- Role: top plate on the left half of a film carriage. It holds two film rollers' upper ends, half of a lid's hinge and a sensor.
- Datum: the robot's drive axle, x forward, y left. All seats are level.
- It stands on the top edge of an upright wall: x -67 to -63, ending at y 186 with a return back to x -87.
- Roller axles end under it with M6 threads at (-112, 85) and (-122, 240). The film can load each end with 80 N sideways.
- Hinge leaf on top: x -196 to -124, y 48 to 76, M6 at (-182, 64) and (-138, 64); it lifts with 41 N.
- Sensor on top: M4 at (-80, 153) and (-80, 171). Its cable comes up through a 9 mm bush at (-85, 118).
- The lid's edge lies at y 30.
- Hands reach here when film is changed. 200 yearly.

Everything here lies on one level, so a flat plate will do: 6 mm S235, laser-cut and welded to the wall. Six millimetres gives the hinge's M6 screws and the sensor's M4 screws enough thread in the plate itself, with no nuts underneath.

The outline follows the seats. Behind the wall it is broad enough for the hinge leaf, and it starts at y 38, 8 mm from the lid. An arm 56 mm wide runs out to y 264 for the outer roller. The roller's 80 N acts 54 mm beyond the wall's end: 4,320 / 3,136 = 1.4 MPa in the plate's plane.

The roller screws are countersunk and lie flush. The arm's tip is rounded to 24 mm and two of the rear corners to 20 mm, and the blank is tumbled, since hands pass here. A hand can also strike the outer corners at (-200, 38), beside the lid, and at (-63, 186), over the wall's end; left square, each would meet it with a 90-degree point. The first is rounded to 10 mm, which still leaves 4 mm of plate past the end of the hinge leaf, and the second to 8 mm, which follows the wall's bend. It is powder-coated after welding.

CAD program (FreeCAD, mm):

```python
"""Carriage shelf. x and y run from the drive axle; z = 0 is the plate's underside."""

import math

import FreeCAD as App
import Part
from FreeCAD import Vector

SIDES = (-1, 1)
CLEAR = {3: 3.4, 4: 4.5, 5: 5.5, 6: 6.6, 8: 9, 10: 11, 12: 13}  # ISO 273
SUNK = 2.24  # ISO 10642 head, in diameters
BUSH_HOLE = 9
TROLLEY_X = -38
TROLLEY_T = 25
WALL_X = TROLLEY_X - TROLLEY_T
WALL_Y = (-192, 186)
LID_T = 6
HINGE_X = -160
HINGE_Y = 34
HINGE_HOLES = [(s * 22, 30) for s in SIDES]
ROLLERS = [(-112, 85), (-122, 240)]
OUTRIGGER_X, OUTRIGGER_Y, OUTRIGGER_R = (-150, -94), 264, 24  # the arm that carries the outer roller
PHOTOCELL, PHOTOCELL_SCREW_Y, SHELF_CABLE = (-80, 162), 9, (-85, 118)


def holes(shape, d, depth, points, sink=0):
    """Holes that go down into shape from points, countersunk to the diameter sink."""
    for p in points:
        shape = shape.cut(Part.makeCylinder(d / 2, depth, p - Vector(0, 0, depth)))
        if sink:
            shape = shape.cut(Part.makeCone(0, sink / 2, sink / 2, p - Vector(0, 0, sink / 2)))
    return shape


def on(z, points):
    return [Vector(x, y, z) for x, y in points]


def rounded(corners):
    """The face inside corners, each given as x, y and its radius (0 leaves it sharp)."""
    points = on(0, [(x, y) for x, y, _ in corners])
    ends, arcs = [], []
    for i, (_, _, radius) in enumerate(corners):
        p = points[i]
        if not radius:
            ends.append((p, p))
            arcs.append(None)
            continue
        u = (points[i - 1] - p).normalize()
        v = (points[(i + 1) % len(points)] - p).normalize()
        half = u.getAngle(v) / 2
        reach = radius / math.tan(half)
        start, end = p + u * reach, p + v * reach
        middle = p + (u + v).normalize() * (radius / math.sin(half) - radius)
        ends.append((start, end))
        arcs.append(Part.Arc(start, middle, end).toShape())
    edges = []
    for i, arc in enumerate(arcs):
        edges.append(Part.LineSegment(ends[i - 1][1], ends[i][0]).toShape())
        if arc:
            edges.append(arc)
    return Part.Face(Part.Wire(edges))


def hinge_screws(side):
    return [(HINGE_X + x, HINGE_Y + side * y) for x, y in HINGE_HOLES]


PHOTOCELL_SCREWS = [(PHOTOCELL[0], PHOTOCELL[1] + s * PHOTOCELL_SCREW_Y) for s in SIDES]

rear, front = OUTRIGGER_X
plan = rounded([
    (WALL_X, HINGE_Y + 4, 0),
    (WALL_X, WALL_Y[1], 8),  # follows the wall's bend
    (front, WALL_Y[1], 6),
    (front, OUTRIGGER_Y, OUTRIGGER_R),
    (rear, OUTRIGGER_Y, OUTRIGGER_R),
    (rear, 130, 20),
    (-200, 82, 20),
    (-200, HINGE_Y + 4, 10),  # for hands
])
shelf = plan.extrude(Vector(0, 0, LID_T))
shelf = holes(shelf, CLEAR[6], LID_T, on(LID_T, ROLLERS), sink=6 * SUNK)
shelf = holes(shelf, 6, LID_T, on(LID_T, hinge_screws(1)))
shelf = holes(shelf, 4, LID_T, on(LID_T, PHOTOCELL_SCREWS))
shelf = holes(shelf, BUSH_HOLE, LID_T, on(LID_T, [SHELF_CABLE]))

result = shelf
Part.show(result)
```
